- A hoe blade that works just right of a crop row, cutting weed roots 40 mm deep and keeping thrown soil off the plants.
- Datum: the blade's upright middle plane, its front edge and the cutting level.
- The row stands 142 mm to the left; stay 50 mm from it. The next blade's cut begins 160 mm to the right, and the two must overlap.
- Held on a flat bar by two M12 bolts, 70 mm behind the front edge, 160 and 260 mm up.
- Extra tools hang on two M10 bolts 40 mm apart, their middle 190 mm back and 220 mm up.
- Draught 650 N; abrasive soil, stones.
- 900 a year.

Soil wears the edge away, so I start from 4.76 mm wear plate of 450 HB, which can still be laser-cut and folded if the bend is generous: 12 mm inside.

One plate does both jobs. It stands upright, 240 mm long and 280 mm high at the bolts, as a shield. Its foot is folded both ways into flat wings. The front wing reaches 205 mm to the right, 45 mm into the next blade's cut. The rear one reaches 75 mm to the left, which leaves 67 mm to the row. They sit one behind the other because one strip of foot can fold only one way.

Both edges sweep back at 35 degrees, so roots slide off and don't hang. They are ground to 25 degrees with a 0.4 mm land, since a feather edge would chip on stones. Each swept edge starts 35 mm out from the upright's middle plane. Further in, the foot's front is square to the travel, so roots can't slide off and have to be cut. Left plain, it would be 4.76 mm thick over the last 19 mm, and a strip nearly 40 mm wide would drag roots along. So the same grinding runs on from each edge through its bend. At the front it goes on up the upright to 50 mm, which is clear of the soil; at the rear it ends 24 mm up, where the upright runs on ahead. The M12 holes are 12.3 mm, close enough to locate the blade; the holes for extra tools are 11 mm.

The model, in CadQuery:

```python
"""Left knife."""

import math
import cadquery as cq

tan = lambda a: math.tan(math.radians(a))
T5 = 4.76
CLEAR = {3: 3.4, 5: 5.5, 6: 6.6, 8: 9, 10: 11, 12: 13.5, 16: 17.5, 20: 22}  # clearance holes
CLOSE_HOLE = 12.3  # an M12 bolt locates the piece as well as holding it
TINE_TAIL = -305
SHANK_Y = TINE_TAIL + 45
WINGS = (205, -75)  # reach of the front and the rear wing
EDGE_ROOT, EDGE_SWEEP, WING_TIP, BEVEL, LAND, WORK_DEPTH = 35, 35, 25, 25, 0.4, 40
EDGE_TOP = WORK_DEPTH + 10  # the upright's front is ground up to here, clear of the soil
KNIFE_Y = SHANK_Y + 70
KNIFE_LENGTH, KNIFE_HEIGHT, KNIFE_R, KNIFE_RELIEF = 240, (280, 235), 12, 24
KNIFE_BOLT_Z, SPARE_Z, SPARE_Y, SPARE_PITCH = (120, 220), 180, -190, 40


def wings():
    """The root and the tip of each wing's cutting edge, and the y of its back."""
    front, rear = WINGS
    swept = lambda reach: (abs(reach) - EDGE_ROOT) * tan(EDGE_SWEEP)
    return [
        ((math.copysign(EDGE_ROOT, reach), y), (reach, y - swept(reach)), y - swept(reach) - WING_TIP)
        for reach, y in ((front, 0), (rear, swept(rear) + WING_TIP - KNIFE_LENGTH))
    ]


high, low = KNIFE_HEIGHT
part = (
    cq.Workplane("YZ")
    .polyline([(0, KNIFE_RELIEF), (0, high), (-95, high), (-KNIFE_LENGTH, low), (-KNIFE_LENGTH, KNIFE_RELIEF)])
    .close()
    .extrude(T5 / 2, both=True)
)

for root, tip, back in wings():
    inward = -math.copysign(1, tip[0])
    side = inward * T5 / 2  # the upright's face on the outside of the bend
    wing = (
        cq.Workplane("XZ", origin=(0, root[1], 0))
        .moveTo(tip[0], 0)
        .lineTo(side - inward * (KNIFE_R + T5), 0)
        .tangentArcPoint((side, KNIFE_R + T5), relative=False)
        .lineTo(side, KNIFE_RELIEF)
        .lineTo(-side, KNIFE_RELIEF)
        .lineTo(-side, KNIFE_R + T5)
        .tangentArcPoint((-side - inward * KNIFE_R, T5), relative=False)
        .lineTo(tip[0], T5)
        .close()
        .extrude(root[1] - back)
    )
    sweep_cut = cq.Workplane("XY").polyline([root, (tip[0], root[1]), tip]).close().extrude(T5)
    part = part.union(wing).cut(sweep_cut)

    edge = cq.Vector(*tip) - cq.Vector(*root)
    across = cq.Plane(
        origin=(root[0], root[1], 0),
        xDir=cq.Vector(0, 0, inward).cross(edge),
        normal=edge * inward,
    )
    bevel = (
        cq.Workplane(across)
        .workplane(offset=-15 * inward)
        .polyline([(0, LAND), (T5 / tan(BEVEL), LAND + T5), (0, LAND + T5)])
        .close()
        .extrude((edge.Length + 30) * inward)
    )
    part = part.cut(bevel)

    # The same bevel runs on from the root, round the inside of the bend and up the upright; the rear one ends at the relief
    top = KNIFE_RELIEF if root[1] else EDGE_TOP
    ends = [(0, LAND), (T5 / tan(BEVEL), LAND + T5)]  # distance behind the front, and the thickness left there
    sections = []
    for behind, t in ends:
        x, r = inward * (T5 / 2 - t), KNIFE_R + T5 - t
        sections.append(
            cq.Workplane("XZ", origin=(0, root[1] - behind, 0))
            .moveTo(x, top)
            .lineTo(x, t + r)
            .tangentArcPoint((x - inward * r, t), relative=False)
            .lineTo(root[0], t)
            .lineTo(root[0], top)
            .close()
            .val()
        )
    part = part.cut(cq.Workplane(obj=cq.Solid.makeLoft(sections, True)))

bolt_holes = (
    cq.Workplane("YZ")
    .pushPoints([(SHANK_Y - KNIFE_Y, z + WORK_DEPTH) for z in KNIFE_BOLT_Z])
    .circle(CLOSE_HOLE / 2)
    .extrude(T5, both=True)
)
spare_holes = (
    cq.Workplane("YZ")
    .pushPoints([(SPARE_Y + i * SPARE_PITCH / 2, SPARE_Z + WORK_DEPTH) for i in (-1, 1)])
    .circle(CLEAR[10] / 2)
    .extrude(T5, both=True)
)

result = part.cut(bolt_holes).cut(spare_holes)
```
